A wind sensor has to stand clear above a buoy's lantern, and this part carries it. Datum: the upper face of the plate on which it stands.

- Sensor: slit socket for 1 inch pipe (33.7 mm), clamped by a band. The pipe's end seats 205 mm below the propeller's axis, which must be 798 mm up.
- Foot: stands in a steel socket with a 34 mm bore, 45 mm high, with an M6 cross bolt 28 mm up.
- Pipe fittings for a cross arm and an air probe clamp on between. Cables run outside.
- A 60 m/s gust bends the foot with about 150 N m.
- Weight so high up costs the buoy stability.
- Salt spray. 60 a year.

Sensor and fittings all clamp on 33.7 mm pipe, so the outside is settled, and 798 − 205 gives a length of 593 mm. What remains open is material and wall.

Weight counts here. In aluminium the mast weighs 0.5 kg, in steel 1.4 kg. Nothing is welded to it, so 6061-T6 keeps its full strength. With a 3.2 mm wall, 150 N m bends it with 150,000/2,140 mm³ = 70 MPa. At the 6.2 mm cross hole the worst case is about 95 MPa, roughly a third of yield.

The pipe is sawn and drilled once, 28 mm from its foot. Anodising protects it from the spray and helps to part it from the steel socket, where bare aluminium would corrode. That contact still deserves a look at each service.

The model, in CadQuery:

```python
"""Mast."""

import cadquery as cq

DECKPLATE_Z = 3384
DECKPLATE_T = 8
MAST_D, MAST_WALL, MAST_Z = 33.7, 3.2, DECKPLATE_Z + DECKPLATE_T  # 1 inch pipe
SOCKET_BOLT_Z = 28
VANE_Z = 4190
SOCKET_END = -205

MAST_L = VANE_Z + SOCKET_END - MAST_Z

blank = cq.Workplane("XY").circle(MAST_D / 2).circle(MAST_D / 2 - MAST_WALL).extrude(MAST_L)
cross_hole = (
    cq.Workplane("YZ", origin=(0, 0, SOCKET_BOLT_Z))
    .circle(6.2 / 2)
    .extrude(MAST_D, both=True)
)

result = blank.cut(cross_hole)
```
